- Flexible wiper at the left end of a floor robot's brush roller; it flicks dirt off the floor into the air stream.
- Datum: the roller's axis and the middle of its length.
- The core is 25 across with a bore of 18. A slot will be cut to suit the wiper, and must leave 1.4 of wall.
- The wiper lies flat in a plane that leans 17 degrees across the axis, centred 106 to the left.
- Room along the axis: from a guard rib's face at 91.9 to a hair shield at 121.
- The floor is 21 from the axis; the wiper should brush it lightly and evenly.
- 1,500 rpm, grit, some oil on shop floors.
- Two a robot, 10,000 a year; replaced with the roller.

A flat shape that must bend on every turn suits die-cut sheet: a steel-rule die costs far less than a mould. Nitrile rubber stands abrasion and oil.

The strip is 2 thick and 26 long. Leaning at 17 degrees it takes 25.4 along the axis, which leaves 1.4 to the rib and 2.3 to the shield.

Its root lies 10.7 from the axis at the strip's middle, and the slot's floor with it. A root at 10.4 would leave 1.4 of the core's wall there; but the strip is 2 thick and leans, so at its ends a corner of the root would come in to 10.1 and leave only 1.1 of wall, 0.3 too little. From 10.7 that corner comes in to 10.4 and leaves the 1.4. That puts 1.8 in the slot for glue and leaves 9.1 free to bend. The tip reaches 21.6, so it bends by 0.6 on the floor.

Both long edges are curved. A flat strip that leans across a cylinder reaches further at its ends: with a straight edge they would stand at 21.9 and press half as hard again. A curve that takes 0.3 off each end would be right for the middle of the strip's thickness. But here too the lean tells: a corner at each end would still reach 21.8 and bend by 0.8, a third more than the strip's middle, which is not even. So the tip's curve is drawn for the corners and takes 0.5 off each end; the edge then reaches 21.6 all along.

CAD program (build123d, mm):

```python
"""Left end blade."""

import math
from build123d import *

FAR = 400
ROLLER_Z = 21
BLADE_R = ROLLER_Z + 0.6
STRIP_ROOT = 10.7  # at the strip's middle; a corner at the left strip's ends comes in to 10.4
STRIP_T = 2
STRIP_SKEW = 17
STRIP_L, END_STRIP_L, END_STRIP_AT, STRIP_CUT_BACK = 41, 26, 106, (-6.5, 17.5)
GUARD_RIB_PITCH = 45.3
CUT = Mode.SUBTRACT


def polygon(points, r=0, grow=0):
    with BuildSketch() as s:
        Polygon(*points, align=None)
        if grow:
            offset(amount=grow, kind=Kind.INTERSECTION)
        if r:
            fillet(s.vertices(), r)
    return s.face()


def rect(x0, x1, y0, y1, r=0, grow=0):
    x0, x1, y0, y1 = min(x0, x1) - grow, max(x0, x1) + grow, min(y0, y1) - grow, max(y0, y1) + grow
    return polygon([(x0, y0), (x1, y0), (x1, y1), (x0, y1)], r)


STRIPS = {"middle": (STRIP_L, [k * GUARD_RIB_PITCH for k in (-1.5, -0.5, 0.5, 1.5)]), "left": (END_STRIP_L, [END_STRIP_AT]), "right": (END_STRIP_L, [-END_STRIP_AT])}  # length, places along the roller


def strip_outline(kind, reach):
    """A strip that leans across the roller's axis; x along it, outward from its middle, y from the axis."""
    half = STRIPS[kind][0] / 2
    corner = STRIP_T / 2 * math.cos(math.radians(STRIP_SKEW))  # how much further across the strip's outer corners stand than its middle
    arc = lambda r, more=0: [(x, math.sqrt(r * r - (abs(x) * math.sin(math.radians(STRIP_SKEW)) + more) ** 2)) for x in (-half, 0, half)]
    root, tip = arc(STRIP_ROOT), arc(reach, corner)
    with BuildSketch() as s:
        with BuildLine():
            ThreePointArc(*root)
            ThreePointArc(*tip)
            Line(root[0], tip[0])
            Line(root[2], tip[2])
        make_face()
        if kind == "right":  # not this blade: the one at the roller's right end is cut back to clear another brush
            add(rect(STRIP_CUT_BACK[0], FAR, STRIP_CUT_BACK[1], FAR), mode=CUT)
    return s.face()


kind = "left"

with BuildPart() as p:
    extrude(strip_outline(kind, BLADE_R), amount=STRIP_T)

result = p.part
```
